Pressing a button on a breaker's face should trip it by hand. Design the button. Depths are measured inward from the face, on the button's axis.

- The cover has a round bore, 10.4 mm across and 4.8 mm deep.
- From the bore's floor a slot of 3.3 × 9.3 mm leads on to a depth of 15 mm, where the guide ends in open space.
- The latch's paddle waits at a depth of 28.5 mm. It must be pushed 3.3 mm, and a light spring returns it.
- The button must go in from the face, after the breaker has been closed, and must not fall out.
- It must be easy to see, and stand out of the face at rest.
- A finger presses with about 18 N.
- 10,000 are needed a year.

The stem has to pass a slot, reach a paddle deep inside and then lock itself. One moulding in red, flame-retardant nylon does all three.

The head is 10 mm across and stands 2.5 mm out of the face. Its underside is 3.3 mm above the bore's floor, so the floor stops it just when the paddle has made its full stroke. The flat stem, 3 × 9 mm, ends on the paddle.

Two fingers are cut free in the stem's edges, 9 mm long and 0.9 mm thick. They fold in as they pass the slot and spring out under the guide's end, 0.6 mm to each side. The strain is 1.5 × 0.9 × 0.6 / 9² = 1 %, easy for nylon. Their tips point toward the face, so a pull on the button pushes them against the guide. No spring is needed, as the paddle's own returns the button.

CAD program (CadQuery, mm):

```python
"""Large trip button, about its own axis. Z runs outward from the breaker's back, which lies 97 mm behind the face."""

import cadquery as cq

FACE_Z = 97
BUTTON_HEAD_Z, GUIDE_Z, STEM_T, FINGER = (FACE_Z - 1.5, FACE_Z + 2.5), 82, 3, (0.9, 9, 0.6)  # the last: thickness, length and barb of the button's fingers
LATCH_AT = (48, 67)
PADDLE_T = 3
BUTTON = (34, 35, 10)  # X, Y, diameter

PADDLE_Z = (LATCH_AT[1] - PADDLE_T / 2, LATCH_AT[1] + PADDLE_T / 2)


def span(pair):
    return pair[1] - pair[0]


d, (thick, long, barb), foot = BUTTON[2], FINGER, PADDLE_Z[1]
half, root = d / 2 - 0.5, GUIDE_Z - long
core = half - thick - barb - 0.2
side = [(half, BUTTON_HEAD_Z[0]), (half, GUIDE_Z + 1.2), (core, GUIDE_Z + 1.2), (core, root), (half - thick, root), (half + barb - thick + 0.15, GUIDE_Z),
        (half + barb + 0.15, GUIDE_Z), (half, root), (half, foot + 1.5), (half - 1, foot)]

head = (
    cq.Workplane("XY", origin=(0, 0, BUTTON_HEAD_Z[0]))
    .circle(d / 2)
    .extrude(span(BUTTON_HEAD_Z))
    .faces(">Z")
    .edges()
    .chamfer(0.4)
)
stem = (
    cq.Workplane("YZ")
    .polyline(side + [(-y, z) for y, z in reversed(side)])
    .close()
    .extrude(STEM_T / 2, both=True)
)

result = head.union(stem)
```
